Hand levers on an aircraft's door swing through 45° and must stay where they are left. Each needs a pivot that can be screwed down tight while the lever still turns.

- Lever: anodised aluminium, 6.35 mm thick, with a 12.25 mm hole.
- A wave spring washer, 12 × 18 mm, lies on the lever and must be held at 0.6 mm height, where it presses with 25 N.
- One M6 × 16 cap screw fixes the pivot to a plate that is tapped right through, 6.35 mm thick at one lever and 9.53 mm at the other. It needs 6 mm of thread and must not stand out behind.
- A hand pulls 100 N at 250 mm from one lever's pivot, against a cable attached 30 mm from it. The cable turns the other lever, also at 30 mm, until that one meets a stop 39 mm from its pivot.
- Rain and condensation; no regular greasing.
- 50 a year.

The screw clamps the bush and the lever runs on it. So the barrel has to be longer than the lever is thick, by exactly the washer's working height: 6.35 + 0.6 = 6.95 mm. The spring force then doesn't depend on how hard the screw is tightened.

The barrel is 12 mm across, which leaves 0.25 mm of play. The cable pulls with 100 × 250 / 30 = 833 N, so the pulled lever's pivot sees up to 933 N. The other lever's sees more: its stop pushes back with 833 × 30 / 39 = 641 N, which makes up to 833 + 641 = 1474 N. Over 12 × 6.35 mm that is 19 MPa, still modest for a slow dry joint.

A flange 24 mm across covers the 18 mm washer. It is 3 mm thick, so the screw reaches 16 − 9.95 = 6.05 mm into the plate. The bore is 6.6 mm.

I turn it from 303 stainless bar, which cuts freely and resists rust, part it off and face it.

CAD program (FreeCAD, mm):

```python
"""Latch bush."""

import FreeCAD as App
import Part
from FreeCAD import Vector

CLEAR = {3: 3.4, 4: 4.5, 5: 5.5, 6: 6.6, 8: 9.0, 10: 11.0, 12: 13.5}  # ISO 273 medium
LATCH_T = 6.35
BUSH_D = 12


def broken(corners):
    """An outline (r, z) in which a corner given as (r, z, c) is chamfered by c."""
    outline = []
    for k, corner in enumerate(corners):
        here = Vector(corner[0], 0, corner[1])
        if corner[2:]:
            for other in (corners[k - 1], corners[(k + 1) % len(corners)]):
                along = (Vector(other[0], 0, other[1]) - here).normalize()
                outline.append(here + along * corner[2])
        else:
            outline.append(here)
    return outline


def turn(corners):
    """Revolves an outline about z."""
    outline = broken(corners)
    section = Part.Face(Part.makePolygon(outline + outline[:1]))
    return section.revolve(Vector(0, 0, 0), Vector(0, 0, 1), 360)


BUSH_L, BUSH_FLANGE = LATCH_T + 0.6, 3
BUSH = [
    (CLEAR[6] / 2, 0),
    (BUSH_D / 2, 0, 0.3),
    (BUSH_D / 2, BUSH_L),
    (BUSH_D / 2 + 6, BUSH_L),
    (BUSH_D / 2 + 6, BUSH_L + BUSH_FLANGE, 0.5),
    (CLEAR[6] / 2, BUSH_L + BUSH_FLANGE),
]

bush = turn(BUSH)

result = bush
Part.show(result)
```
